- Connects a small gearmotor to a sweeping rotor and serves as the rotor's journal at that end.
- Datum: the gearmotor's front face; distances run along the axis.
- Motor shaft: 2.96 mm across, 2.48 over its flat, ending at 9.3 mm. The flat starts at 0.8 mm.
- Bearing: a plain plastic bush, 6 mm bore, from 10 to 14 mm.
- Rotor's end disc: 3 mm thick, from 19 to 22 mm. Its hole is 6.1 mm with two lands 5.1 mm apart.
- Rotor shaft: 3 mm, starting at 11 mm and running on through the disc.
- Torque: 0.21 N m at stall; speed 320 rpm.
- The joint to the motor must come apart without damage. Tools can reach it between 1 and 10 mm.
- Dry, dusty rooms; 300 a year.

The bush fixes the outside at 6 mm, and both shafts are about 3 mm, so this is a plain sleeve with one 3.1 mm bore right through. Brass C360 turns and taps cleanly and runs well in a plastic bush.

It is 21 mm long: it starts 1 mm from the motor's face and ends flush with the disc's inner side.

Two M1.6 screws hold the motor shaft, 2.5 and 6.5 mm from the sleeve's end. That is 3.5 and 7.5 mm from the motor's face, so both bear on the flat, and loosening them frees the motor's shaft. The wall there is 1.45 mm, about four threads at 0.35 mm pitch.

At the other end two flats, 5 mm apart and 3 mm long, are milled to key into the disc. They leave 0.95 mm of wall over the bore. The ends have 0.3 mm chamfers, which help the sleeve into its bush.

The part in FreeCAD (millimetres):

```python
"""Coupling. Its motor end lies at z = 0, 1 mm from the motor's face; z runs towards the rotor."""

import FreeCAD as App
import Part
from FreeCAD import Vector

PLY = 3
DRIVE_BUSH = (6, 8, 4, 12, 1)
COUPLING_D, COUPLING_L, COUPLING_BORE, COUPLING_CHAMFER = DRIVE_BUSH[0], 21, 3.1, 0.3
COUPLING_FLATS = 5  # keys into the drive disc
COUPLING_SCREWS = (2.5, 6.5)
COUPLING_THREAD = 1.6

coupling = Part.makeCylinder(COUPLING_D / 2, COUPLING_L)
coupling = coupling.cut(Part.makeCylinder(COUPLING_BORE / 2, COUPLING_L))
coupling = coupling.makeChamfer(COUPLING_CHAMFER, [e for e in coupling.Edges if isinstance(e.Curve, Part.Circle)])
for side in (-1, 1):
    y = side * (COUPLING_FLATS + COUPLING_D) / 2
    corner = Vector(-COUPLING_D / 2, y - COUPLING_D / 2, COUPLING_L - PLY)
    coupling = coupling.cut(Part.makeBox(COUPLING_D, COUPLING_D, PLY, corner))
for z in COUPLING_SCREWS:  # M1.6
    coupling = coupling.cut(Part.makeCylinder(COUPLING_THREAD / 2, COUPLING_D, Vector(0, 0, z), Vector(0, 1, 0)))

result = coupling
Part.show(result)
```
